- Carries a pair of drone rotors out from the arm's hinge, with their cables inside. Datum: hinge axis; x runs outboard, rotor axis at x = 343.
- Hinge socket: 30.2 mm bore, seat at x = 31, mouth at x = 65. A 4 mm cross hole, upright, at x = 51.
- Motor housing socket: 30.2 mm bore, mouth at x = 263, seat at x = 302. Level 4 mm cross holes at x = 272 and 289.
- Inside: two 7.5 mm harnesses and two 2 mm leads, which pass beside the cross fasteners.
- Load: 165 N upward at the rotor axis.
- The rotor axis must stay square to the hinge.
- Outdoors, wet. Low mass matters, and so does price.
- 240 a year.

The two seats are 271 mm apart, and that is the length. The sockets fix the outside at 30 mm, which leaves the wall and the material.

A 1 mm wall in 6061-T6 is enough. Where the tube leaves the hinge socket it sees 165 N × 0.278 m / 639 mm³ = 72 MPa. At the upright hole, which cuts the most stressed fibres, it is about 91 MPa nominal, inside the socket. The alloy yields near 276 MPa. Carbon would be lighter, but dearer.

It is drawn tube, sawn to length and anodised. The three cross holes are reamed to 4.02 mm with the sockets in one jig, so the fitted screws, and not the adhesive, set the rotor axis square. The 28 mm bore leaves room for a harness on each side of a 4 mm screw.

The model, in CadQuery:

```python
"""Arm tube. Here x = 0 is its inboard end, 31 mm outboard of the hinge axis."""

import cadquery as cq

ROTOR_R = 675
FITTED_HOLE = 4.02
ARM_D = 30
ARM_WALL = 1
FOLD_R = 332
KNUCKLE_SEAT = 31
KNUCKLE_BOLT_X = 51
NECK_SEAT = 41
NECK_BOLTS = (54, 71)


def cross_holes(d, plane, xs, length):
    """Cutters on the tube's axis at each x, square to the plane."""
    return (
        cq.Workplane(plane)
        .pushPoints([(x, 0) for x in xs])
        .circle(d / 2)
        .extrude(length / 2, both=True)
    )


ARM_START = FOLD_R + KNUCKLE_SEAT
ARM_L = ROTOR_R - NECK_SEAT - ARM_START
KNUCKLE_HOLES = [KNUCKLE_BOLT_X - KNUCKLE_SEAT]
NECK_HOLES = [ROTOR_R - x - ARM_START for x in NECK_BOLTS]

result = (
    cq.Workplane("YZ")
    .circle(ARM_D / 2)
    .circle(ARM_D / 2 - ARM_WALL)
    .extrude(ARM_L)
    .cut(cross_holes(FITTED_HOLE, "XY", KNUCKLE_HOLES, ARM_D + 2))
    .cut(cross_holes(FITTED_HOLE, "XZ", NECK_HOLES, ARM_D + 2))
)
```
